Below the deck of a surgical projection head, a cover encloses the mirrors and turns with the head inside a gimbal ring. From the point where the head's axes cross, the deck's underside is at +17 mm, with four M4 screws at ±45 by ±131 mm. A lamp dish has its back at −134 mm and ends at +58 mm; two mirror cheeks, 92 mm over their outsides, reach it from −135 to +55 mm. A ribbon cable, 18 × 2.5 mm, must roll in a loop of R 18 between the cover and the ring's wall at radius 203 mm, just above the ring's floor at −24 mm, which has a 341 mm opening. A hand switch hangs at 80, 20 mm on two M4 screws 20 mm apart, its seat no lower than −170 mm. The leads of two grips, 2.5 mm thick, pass through the cover's sides at +7 mm, at a height of −120 mm. Stray light must be absorbed. Thirty a year.

This cover is also a cable drum, a switch mount and a light trap. Printing it in PA12 puts all three in one piece without tooling, which suits 30 a year.

The shell is 315 × 240 mm with 3 mm walls. Its front part stops 0.5 mm above the lamp dish; behind the dish it continues down to −165.6 mm, and there the floor is 9.6 mm thick to carry the hand switch.

The drum is 328 mm across. That leaves 203 − 164 = 39 mm to the ring's wall, which fits the ribbon's loop of 38.5 mm. A 338 mm lip below keeps the ribbon on and clears the ring's opening by 1.5 mm. Inside, the ribbon weaves between three 8 mm posts, so a pull never reaches its plug.

Four ears, 10 mm thick, hold threaded inserts for the M4 screws. The inside is painted black.

The part in build123d (millimetres):

```python
"""Lower head cover."""

import math
from bisect import bisect
from itertools import accumulate
from typing import NamedTuple
from build123d import *

LEAD = 0.5  # lead-in chamfer on shafts and bores
CLEARANCE = {3: 3.4, 4: 4.5, 5: 5.5, 6: 6.6, 8: 9, 10: 11, 12: 13.5}
COUNTERBORE = {3: 6.5, 4: 8, 5: 10, 6: 11, 8: 15, 10: 18}
INSERT_L = {3: 4, 4: 6}
WALL = 3  # printed and formed covers
PIVOT_X, PIVOT_Z = -102, 990
LEAN, TAIL_ANGLE = 1, 12
UPPER = 890
ARM_Y = 68
TUBE_ANGLE = 27
TUBE_BEND_R = 520
TUBE_RISE = 140
TUBE_TIP = 46
TUBE_START, TUBE_OFFSET = -126, 37
ROLL_BODY = 48
FRICTION_T = 2
FORK_ROOT = 98
FORK_REACH = 362
RING_H = 48
DECK_TOP = 23
DECK_T = 6
RIBBON_T = 2.5
RIBBON_W = 18
DRUM_D = 328
DRUM_LIP_D = 338
TRAY_T = 2
RIBBON_POSTS = ((34, 136.5), (48, 140.5), (62, 136))
RIBBON_POST_D = 8
RIBBON_EXIT = 76
HEAD_L = 315
HEAD_W = 240
HEAD_BOTTOM = -166
BEAM_X = -85
FRAME_T = 8
CHEEK_Y, CHEEK_X = 38, (-135, 55)
DISH_Z = -134
DISH_FLAT = 143
GRIP_ANGLE = 58
GRIP_R = 194
HAND_SWITCH_AT = (80, 20)
HAND_SWITCH_PAD = 10
LOWER_COVER_SEAM = 58
GRIP_LEAD = -11
UP = (0, 0, 1)
DOWN = (0, 0, -1)
ON_BASE, HANGING = (Align.CENTER, Align.CENTER, Align.MIN), (Align.CENTER, Align.CENTER, Align.MAX)


def polar(r, angle):
    return r * math.cos(math.radians(angle)), r * math.sin(math.radians(angle))


def spot(x, y, z, way=UP):
    """A place on a face; its Z points out of the face."""
    return Plane((x, y, z), z_dir=way).location


def corners_of(width, height, z=0, way=UP):
    return [spot(i * width / 2, j * height / 2, z, way) for i in (-1, 1) for j in (-1, 1)]


def within(frames, places):
    return [frame * place for frame in (frames if isinstance(frames, list) else [frames]) for place in places]


def seen_from(frame, places):
    return [frame.inverse() * place for place in places]


def raised(places, by):
    return [place * Pos(0, 0, by) for place in places]


OVER = Rot(180, 0, 0)
SIDEWAYS = Rot(90, 0, 0)
PIVOT = Pos(PIVOT_X, 0, PIVOT_Z) * SIDEWAYS
LEANING = PIVOT * Rot(0, 0, -LEAN)
ELBOW = LEANING * Pos(0, UPPER, 0) * Rot(0, 0, LEAN - TAIL_ANGLE)
KNUCKLE_AT = ELBOW * Rot(0, 0, TAIL_ANGLE - TUBE_ANGLE) * Pos(0, 0, -ARM_Y)
TUBE = KNUCKLE_AT * Pos(TUBE_START, TUBE_OFFSET, 0) * Rot(0, 0, 180)


def along_tube(angle):
    """A place in the arm tube's bend; X points to the head."""
    return Pos(TUBE_RISE, TUBE_BEND_R, 0) * Rot(0, 0, angle) * Pos(0, -TUBE_BEND_R, 0)


TIP = Pos((TUBE * along_tube(TUBE_ANGLE) * Pos(TUBE_TIP + ROLL_BODY, 0, 0)).position)
FORK = TIP * Pos(-FRICTION_T - FORK_ROOT, 0, 0)
HEAD = FORK * Pos(-FORK_REACH, 0, 0)
HAND_SWITCH = HEAD * Pos(*HAND_SWITCH_AT, HEAD_BOTTOM) * OVER


class Screws(NamedTuple):
    """A pattern of screws: the places of their heads, and what they clamp before the thread begins."""
    standard: str
    m: int
    length: float
    grip: float
    places: list


CAP, BUTTON, FLAT = "ISO4762", "ISO7380", "ISO10642"
HEAD_COVER_SCREWS = Screws(CAP, 4, 16, 4 + DECK_T, within(HEAD, corners_of(90, HEAD_W + 22, DECK_TOP + 4)))
HAND_SWITCH_SCREWS = Screws(BUTTON, 4, 16, HAND_SWITCH_PAD, within(HAND_SWITCH, [spot(0, y, -HAND_SWITCH_PAD, DOWN) for y in (-10, 10)]))


def drill(places, d, depth):
    with Locations(*places):
        Cylinder(d / 2, depth, align=HANGING, mode=Mode.SUBTRACT)


def clear_for(screws, frame, sunk=0, some=slice(None)):
    """Clearance holes, counterbored by sunk, or countersunk for flat heads."""
    places, m = seen_from(frame, screws.places[some]), screws.m
    drill(raised(places, 1), CLEARANCE[m], screws.grip + 1.5)
    if sunk:
        drill(raised(places, sunk), COUNTERBORE[m], sunk)
    if screws.standard == FLAT:
        with Locations(*raised(places, 1)):
            Cone(m / 2, 1.12 * m + 1, 0.62 * m + 1, align=HANGING, mode=Mode.SUBTRACT)


def inserts_for(screws, frame, some=slice(None)):
    drill(raised(seen_from(frame, screws.places[some]), -screws.grip), screws.m + 1, INSERT_L[screws.m] + 1.5)


def half_section(outside, bore=(), start=0, lead=LEAD):
    """Half the section of a turned piece along Z, from (diameter, up to z) steps. Open corners get the lead-in."""
    def flank(steps, way):
        sizes, points = [way * d for d, _ in steps], []
        groove = [0 < k < len(steps) - 1 and sizes[k] < min(sizes[k - 1], sizes[k + 1]) for k in range(len(steps))]
        for k, (d, end) in enumerate(steps):
            begin = steps[k - 1][1] if k else start
            for z, inward, other in ((begin, 1, k - 1), (end, -1, k + 1)):
                fall = (sizes[k] - sizes[other]) / 2 * (not groove[other]) if 0 <= other < len(steps) else d
                c = round(min(lead, fall / 2, (end - begin) / 3), 1)
                points += [(d / 2 - way * c, z), (d / 2, z + inward * c)][::inward] if c > 0 else [(d / 2, z)]
        return points

    inner = flank(bore, -1) if bore else [(0, start), (0, outside[-1][1])]
    with BuildSketch(Plane.XZ) as section_sketch:
        Polygon(*dict.fromkeys(flank(outside, 1) + inner[::-1]), align=None)
    return section_sketch.sketch


def outline_at(x, y0, y1, z0, z1, n, mid, slope, side):
    """The outline across X at x: y0 to y1 wide at height mid, z0 to z1 high. n: 2 an ellipse, 3 full, 6 nearly square; (above, below) if they differ. Both halves lean in from mid by slope, the draft."""
    y, half, edges = (y0 + y1) / 2, (y1 - y0) / 2, []
    for high, power in zip((z1 - mid, z0 - mid), n if isinstance(n, tuple) else (n, n)):
        if abs(high) < 1e-6:
            edges.append(Edge.make_line((x, y1, mid), (x, y0, mid)))
            continue
        lean = min(slope * abs(high), 0.6 * half)
        turns = [k * math.pi / 400 for k in range(401)]
        rise = [abs(math.sin(t)) ** (2 / power) if 0 < k < 400 else 0 for k, t in enumerate(turns)]
        fine = [Vector(x, y + (half - lean * r) * math.copysign(abs(math.cos(t)) ** (2 / power), math.cos(t)), mid + high * r) for t, r in zip(turns, rise)]
        run = [0, *accumulate((b - a).length for a, b in zip(fine, fine[1:]))]
        spots = [(bisect(run, s := run[-1] * k / 12) - 1, s) for k in range(1, 12)]
        points = [fine[0], *(fine[i] + (fine[i + 1] - fine[i]) * ((s - run[i]) / (run[i + 1] - run[i])) for i, s in spots), fine[-1]]
        ways = [Vector(0, -lean, way * high).normalized() * (run[-1] / 12) for way in (1, -1)]
        edges.append(Edge.make_spline(points, ways, parameters=list(range(13)), scale=False))
    return Wire([edges[side < 0], Edge.make_line((x, y0, mid), (x, y1, mid))] if side else edges)


def rounded(s, depth, how):
    """Rows that close the end s over depth: a "dome", a barrel about "y" or "z" (which narrows at its tip, for draft), or "flat" with an edge of that radius."""
    x, y0, y1, z0, z1, n, mid = s
    y, out = (y0 + y1) / 2, []
    for f in (0.12, 0.2, 0.3, 0.4, 0.5, 0.6, 0.7, 0.8, 0.87, 0.93, 0.97, 0.99, 1):
        fy, fz = {"dome": (f, f), "y": (1, f), "z": (f, 1 - (1 - f) ** 4 * 1.3), "flat": (1, 1)}[how]
        edge = abs(depth) * (1 - f) * (how == "flat")
        out.append((x + depth * (1 - math.sqrt(1 - f * f)), y + (y0 - y) * fy + edge, y + (y1 - y) * fy - edge, mid + (z0 - mid) * fz + edge, mid + (z1 - mid) * fz - edge, n, mid))
    return out


def even(rows):
    """Rows at even steps, on curves that pass through the given ones and never overshoot them: a loft through uneven sections bulges."""
    flat = [(*r[:5], *(r[5] if isinstance(r[5], tuple) else (r[5], r[5])), r[6]) for r in rows]
    steps = [math.hypot(b[0] - a[0], max(abs(v - u) for u, v in zip(a[1:5], b[1:5]))) for a, b in zip(flat, flat[1:])]
    rates = [[(v - u) / h for u, v in zip(a, b)] for a, b, h in zip(flat, flat[1:], steps)]
    slopes = [rates[0], *([2 * p * q / (p + q) if p * q > 0 else 0 for p, q in zip(a, b)] for a, b in zip(rates, rates[1:])), rates[-1]]
    out, count = [], min(max(round(sum(steps) / 15), 20), 40)
    for i in range(count):
        s, k = i * sum(steps) / (count - 1), 0
        while k < len(steps) - 1 and s > steps[k]:
            s, k = s - steps[k], k + 1
        t, h = s / steps[k], steps[k]
        r = [(1 + 2 * t) * (1 - t) ** 2 * a + t * (1 - t) ** 2 * h * p + t * t * (3 - 2 * t) * b + t * t * (t - 1) * h * q for a, b, p, q in zip(flat[k], flat[k + 1], slopes[k], slopes[k + 1])]
        out.append((*r[:5], (r[5], r[6]), r[7]))
    return out


def laid(rows, wall, start, end, past):
    rows = [(*r[:5], r[5] if len(r) > 5 else 2.5, r[6] if len(r) > 6 else (r[3] + r[4]) / 2) for r in rows]
    if wall:
        slope = lambda k, i: (rows[min(k + 1, len(rows) - 1)][i] - rows[max(k - 1, 0)][i]) / (rows[min(k + 1, len(rows) - 1)][0] - rows[max(k - 1, 0)][0])
        rows = [(r[0], *(r[i] + wall * math.hypot(1, slope(k, i)) * (1 if i % 2 else -1) for i in range(1, 5)), *r[5:]) for k, r in enumerate(rows)]
    for way, how in ((1, start), (-1, end)):
        first, rest = (rows[0], rows[1:]) if way > 0 else (rows[-1], rows[-2::-1])
        first = (first[0] + way * (wall if how else -past * bool(wall)), *first[1:])
        rows = ((rounded(first, way * max(how[0] - wall, 1), how[1]) if how else [first]) + rest)[::way]
    return even(rows)


def body(rows, wall=0.0, start=None, end=None, side=0, past=1.0, draft=1.5, at=Plane.XY):
    """A smooth solid along X through rows (x, y0, y1, z0, z1, n, mid); n and mid may be left off; mid = z0 (a flat bottom) is for solid bodies with square or dome ends only.
    start, end: (depth, "dome", "y", "z" or "flat") closes that end inside the first or last x, round or with an edge radius, and the next row lies further in than depth; None cuts it square and leaves it open.
    With wall: the room inside, which runs past an open end. side: 1 or -1 gives only what lies above or below mid; a room then reaches 1 past it, so that a half shell is the one less the other. at: where X, Y and Z lie."""
    rows = [(*r[:6], r[6] - side * bool(wall)) for r in laid(rows, wall, start, end, past)]
    near = [(rows[max(k - 1, 0)], rows[min(k + 1, len(rows) - 1)]) for k in range(len(rows))]
    steep = [min(math.hypot(1, max(abs(b[1] - a[1]), abs(b[2] - a[2])) / (b[0] - a[0])), 4) for a, b in near]
    return Solid.make_loft([at * outline_at(*r, math.tan(math.radians(draft)) * s, side) for r, s in zip(rows, steep)])


UPWARD = Plane((0, 0, 0), x_dir=(0, 0, 1), z_dir=(0, 1, 0))  # rows run up; across them lie x and y


def head_rows(*levels):
    return [(z, inset - HEAD_L / 2, HEAD_L / 2 - inset, inset - HEAD_W / 2, HEAD_W / 2 - inset, 3) for z, inset in levels]


def cover_ears(z, height):
    with BuildSketch(Plane.XY.offset(z)) as ears:
        with Locations(*[(p.position.X, p.position.Y - math.copysign(3, p.position.Y)) for p in seen_from(HEAD, HEAD_COVER_SCREWS.places)]):
            SlotOverall(21, 15, rotation=90)
    extrude(ears.sketch, height)


def ribbon_drum():
    """The ribbon leaves it through a gap, and is woven between three posts, which take its pull."""
    floor, r = -RING_H / 2, DRUM_D / 2
    with BuildPart() as drum:
        revolve(half_section([(DRUM_LIP_D, floor), (DRUM_D, floor + RIBBON_W + 1)], start=floor - TRAY_T, lead=0))
        with BuildSketch(Plane.XY.offset(floor)) as hollows:
            Circle(r - WALL)
            Rectangle(DRUM_D, HEAD_W + 2, mode=Mode.SUBTRACT)
            fillet([v for v in hollows.vertices() if abs(v.X) > 1], 4)
            with Locations(*RIBBON_POSTS):
                Circle(RIBBON_POST_D / 2, mode=Mode.SUBTRACT)
            with Locations((12, r)):
                Rectangle(24, 16)
        extrude(amount=RIBBON_W + 1, mode=Mode.SUBTRACT)
    return drum.part


top = DECK_TOP - DECK_T
rows, ends = head_rows((HEAD_BOTTOM, 0), (-60, 0), (top, 0)), dict(start=(58, "flat"), draft=0, at=UPWARD)
step = (Align.MAX, Align.CENTER, Align.MAX)
with BuildPart() as cover:
    add(body(rows, **ends))
    with BuildPart(mode=Mode.SUBTRACT):  # the seam in front of the round end
        with Locations((LOWER_COVER_SEAM, 0, 0)):
            Box(1.5, HEAD_L, 2 * HEAD_L)
        add(body(rows, 0.8, **ends), mode=Mode.SUBTRACT)
    cover_ears(top, -10)
    add(ribbon_drum())
    with Locations((BEAM_X + DISH_FLAT + 1, 0, DISH_Z + 0.5)):
        Box(HEAD_L, HEAD_L, 60, align=step, mode=Mode.SUBTRACT)
    with BuildPart(mode=Mode.SUBTRACT):
        add(body(rows, WALL, **ends))
        with Locations((BEAM_X + DISH_FLAT + 1 + WALL, 0, DISH_Z + 0.5 + WALL)):
            Box(HEAD_L, HEAD_L, 60, align=step, mode=Mode.SUBTRACT)
        with Locations((0, 0, HEAD_BOTTOM + HAND_SWITCH_PAD)):  # a thick floor carries the hand switch
            Box(HEAD_L, HEAD_L, HAND_SWITCH_PAD, align=HANGING, mode=Mode.SUBTRACT)
    with Locations((sum(CHEEK_X) / 2, 0, DISH_Z)):
        Box(CHEEK_X[1] - CHEEK_X[0] + 2, 2 * (CHEEK_Y + FRAME_T + 5), 10, mode=Mode.SUBTRACT)
    with Locations((RIBBON_EXIT, HEAD_W / 2, -RING_H / 2)):
        Box(3 * RIBBON_T, 30, RIBBON_W + 2, align=ON_BASE, mode=Mode.SUBTRACT)
    drill([spot(BEAM_X + polar(GRIP_R, GRIP_ANGLE)[0] + GRIP_LEAD, side * (HEAD_W / 2 + 5), DISH_Z + 14, (0, side, 0)) for side in (-1, 1)], 7, 20)
    inserts_for(HEAD_COVER_SCREWS, HEAD)
    clear_for(HAND_SWITCH_SCREWS, HEAD)
    drill([HEAD.inverse() * HAND_SWITCH * Pos(0, 0, 1)], 7, HAND_SWITCH_PAD + 2)

result = cover.part
```
